On top of a robot's turntable, this part carries the shoulder of a folding arm. Heights are from the pedestal's top face, angles anticlockwise from above.

- Pedestal: outside 152, bore 128; eight M6 on 140 mm, at 10° and 70° and every 90° from each.
- Guard ring: bore 124, seat at 17, held by the same screws.
- Shoulder bearing: bore 55, seat at 25, eight M5 on 65 mm. Its outer ring, beyond diameter 85, turns.
- Stationary belt pulley: seat at 56, centred on 55 mm; six M4 on 43 mm from 0°, a 4 mm dowel at 30°.
- A 26 mm shaft turns in the axis.
- Two blocks, 13.5 high, sit on a 152 mm drum with their screws at 9.75: at 228° and 42°, M5 at ±10 mm. The second adds 5 mm dowels at 0 and 21 mm anticlockwise.
- Five thin wires come up from the pedestal and leave at -6°.
- Moment: up to 100 N m, estimated.
- Yearly need: 120.

Five seats must share one axis, which suits turning. I make the head from 6061 bar in two chuckings, then drill and tap it on the mill.

From below follow a spigot for the pedestal, a drum 17 mm high that gives both blocks a full seat, a collar that centres the guard ring, and a hollow spigot for bearing and pulley. The bearing's seat is only 78 mm across and stands 2 mm proud, so the turning outer ring touches nothing. The spigot's top is 0.04 mm smaller than its foot, which lets the bearing slide over it easily.

Under 100 N m, the most loaded of the eight bearing screws sees 4 x 100 / (8 x 0.065) = 770 N. Its thread is 13 mm deep.

The 30 mm bore leaves 2 mm round the shaft. The wires rise into a pocket in the underside and go out through a 10 mm side hole, so none comes near the shaft or the bearing.

The model, in FreeCAD:

```python
"""Turntable head. It closes the pedestal and carries the shoulder bearing and, on its hollow spigot, the fixed shoulder pulley."""

import math
import FreeCAD as App
import Part
from FreeCAD import Vector


def polar(radius, angle, centre=(0, 0)):
    return (centre[0] + radius * math.cos(math.radians(angle)), centre[1] + radius * math.sin(math.radians(angle)))


def ring(diameter, count, start=0, centre=(0, 0)):
    return [polar(diameter / 2, start + 360 * k / count, centre) for k in range(count)]


def grid(firsts, seconds):
    return [(a, b) for a in firsts for b in seconds]


def both(half, middle=0):
    return (middle - half, middle + half)


PITCH = {3: 0.5, 4: 0.7, 5: 0.8, 6: 1, 8: 1.25, 12: 1.75}
CLEARANCE = {3: 3.4, 4: 4.5, 5: 5.5, 6: 6.6, 8: 9}
FIT, WIDE_FIT = 0.04, 0.12  # they come off the diameter of a spigot, the second from 90 across
TIGHT = -0.02
ARM_BEARING = dict(bore=55, outside=120, width=15, track=85, roller=6, inner=ring(65, 8), outer=ring(105, 8, 22.5), tap=5)
PEDESTAL_R = 76
PEDESTAL_BORE_R = 64
HEAD_Z = 312
HEAD_STEP = 329
HEAD_BORE = 30
RIM_BORE_R = 62
HEAD_SCREWS, HEAD_PORT_WAY, HEAD_POCKET = ring(140, 4, 10) + ring(140, 4, 70), -6, (20, 18)
INDEX_H = 13.5
INDEX_Z = 315
INDEX_WAY = 228
INDEX_HOLES = both(10)
LOWER_Z = 349
LOWER_FLOOR = 12
LOWER_STEP = 3
SHOULDER_SEAT = LOWER_STEP  # the bearing's outer ring lies so deep in the link and centres it
SHOULDER_Z = LOWER_Z + SHOULDER_SEAT - ARM_BEARING["width"]
PULLEY_RISE = 7  # of the teeth over a link's floor
LOWER_PULLEY_Z = LOWER_Z + LOWER_FLOOR + PULLEY_RISE
SHOULDER_PULLEY_SCREWS = ring(43, 6, 0)
SHOULDER_PULLEY_DOWELS = ring(43, 1, 30)
TRAY_WAY = -48
ARM_DOWEL_US = (-21, 0)
OVERRUN = 1  # of a cutter outside the surface


def turn(axis, angle):
    return App.Placement(Vector(0, 0, 0), App.Rotation(axis, angle))


def top(z, points=((0, 0),)):
    return [App.Placement(Vector(x, y, z), App.Rotation()) for x, y in points]


def under(z, points=((0, 0),)):
    return [App.Placement(Vector(x, y, z), App.Rotation(Vector(1, 0, 0), 180)) for x, y in points]


def back(y, points):
    return [App.Placement(Vector(x, y, z), App.Rotation(Vector(1, 0, 0), -90)) for x, z in points]


def right(x, points):
    return [App.Placement(Vector(x, y, z), App.Rotation(Vector(0, 1, 0), 90)) for y, z in points]


def within(frame, places):
    return [frame * place for place in places]


def drill(shape, places, d, depth):
    cutter = Part.makeCylinder(d / 2, depth + OVERRUN, Vector(0, 0, -depth))
    return shape.cut([cutter.transformed(place.toMatrix()) for place in places])


def tap(shape, places, m, depth):
    shape = drill(shape, places, m, depth)
    return drill(shape, places, round(m - PITCH[m], 1), depth + 3 * PITCH[m])


def ream(shape, places, d, depth):
    return drill(shape, places, d, depth)


def clear(shape, places, m, depth):
    """Clearance holes."""
    return drill(shape, places, CLEARANCE[m], depth)


def turned(points):
    """Revolves a section of (radius, z) about z."""
    section = Part.makePolygon([Vector(r, 0, z) for r, z in points + points[:1]])
    return Part.Face(section).revolve(Vector(0, 0, 0), Vector(0, 0, 1), 360)


step, seat, end, collar = HEAD_STEP - HEAD_Z, SHOULDER_Z - HEAD_Z, LOWER_PULLEY_Z - HEAD_Z, RIM_BORE_R - WIDE_FIT / 2
pilot, spigot, pad = PEDESTAL_BORE_R - WIDE_FIT / 2, (ARM_BEARING["bore"] - FIT) / 2, INDEX_Z + INDEX_H / 2 - HEAD_Z
nose = spigot - FIT / 2  # the bearing slides over the pulley's seat
Z = Vector(0, 0, 1)

head = turned([(HEAD_BORE / 2, -3), (pilot, -3), (pilot, 0), (PEDESTAL_R, 0), (PEDESTAL_R, step), (collar, step),
               (collar, seat - 2), (39, seat - 2), (39, seat), (spigot, seat), (spigot, end - 7), (nose, end - 6), (nose, end), (HEAD_BORE / 2, end)])
head = clear(head, top(step, HEAD_SCREWS), 6, step)
head = tap(head, top(seat, ARM_BEARING["inner"]), 5, 13)
head = tap(head, top(end, SHOULDER_PULLEY_SCREWS), 4, 12)
head = ream(head, top(end, SHOULDER_PULLEY_DOWELS), 4 + TIGHT, 8)
for way in (INDEX_WAY, TRAY_WAY + 90):
    head = tap(head, within(turn(Z, way), right(PEDESTAL_R, grid(INDEX_HOLES, [pad]))), 5, 14)
head = ream(head, within(turn(Z, TRAY_WAY), back(PEDESTAL_R, grid(ARM_DOWEL_US, [pad]))), 5 + TIGHT, 15)
head = drill(head, within(turn(Z, HEAD_PORT_WAY), right(PEDESTAL_R, [(0, pad)])), 10, 24)  # the cables' way out
head = drill(head, under(-3, [polar(51, HEAD_PORT_WAY)]), *HEAD_POCKET)

result = head
Part.show(result)
```
